The top cover of a robot rests in its middle on a fixed steel post, and nobody should be able to lift it there, though no screw can be reached. The post is 11.5 mm thick and ends in a shoulder; above this come a neck of 5 mm, 2.65 long, and a head of 8 mm, 2.5 high. Under the cover are two bosses for 3.5 mm screws, 10.5 mm either side of the post's axis. On assembly the cover can be set down up to 7 mm too far forward and pushed back; three screws near its rim then keep it from sliding forward again. A guest who leans on it puts about 250 N on the shoulder. The run is 3,000 a year.

Sliding the cover home can do the locking, so the latch is a keyhole plate. The cover goes down with the 9 mm hole over the 8 mm head. Pushed back by 6.5 mm, it brings the 5.6 mm slot round the neck, and the head then overlaps the plate by 1.2 mm on either side.

Sheet of 2.28 mm fits the 2.65 mm neck with 0.37 mm of play, enough for its zinc. The plate is 33 by 24 mm, with two 4.2 mm holes for the cover's screws. The bosses stand just outside the shoulder, so a leaning guest bends the plate but doesn't load the screws: 125 N on a lever of 5.3 mm gives about 75 MPa across the keyhole, where some 10 mm of the width is left. Laser cutting gives the whole form; tumbling smooths the slot's edges, so that it slides over the neck without catching.

CAD program (build123d, mm):

```python
"""Cap latch. A keyhole plate under the cap's middle."""

from build123d import *

LATCH_SCREW_X = 10.5
LATCH_SLIDE = 6.5
SHEET = 2.28
SPINDLE_NECK = (5, 2.65)
SPINDLE_HEAD = (8, 2.5)


def pair(x, *rest):
    return [(-x, *rest), (x, *rest)]


def holes(*groups):
    """A sketch of round holes, from groups of (diameter, places). A tapped hole has its thread's diameter."""
    with BuildSketch() as sketch:
        for diameter, places in groups:
            with Locations(*places):
                Circle(diameter / 2)
    return sketch.sketch


with BuildPart() as latch:
    with BuildSketch():
        with Locations((0, LATCH_SLIDE / 2 + 1)):
            RectangleRounded(2 * LATCH_SCREW_X + 12, 24, 4)
        SlotCenterPoint((0, LATCH_SLIDE / 2), (0, 0), SPINDLE_NECK[0] + 0.6, mode=Mode.SUBTRACT)
        add(holes((SPINDLE_HEAD[0] + 1, [(0, LATCH_SLIDE)]), (4.2, pair(LATCH_SCREW_X, 0))), mode=Mode.SUBTRACT)
    extrude(amount=SHEET)

result = latch.part
```
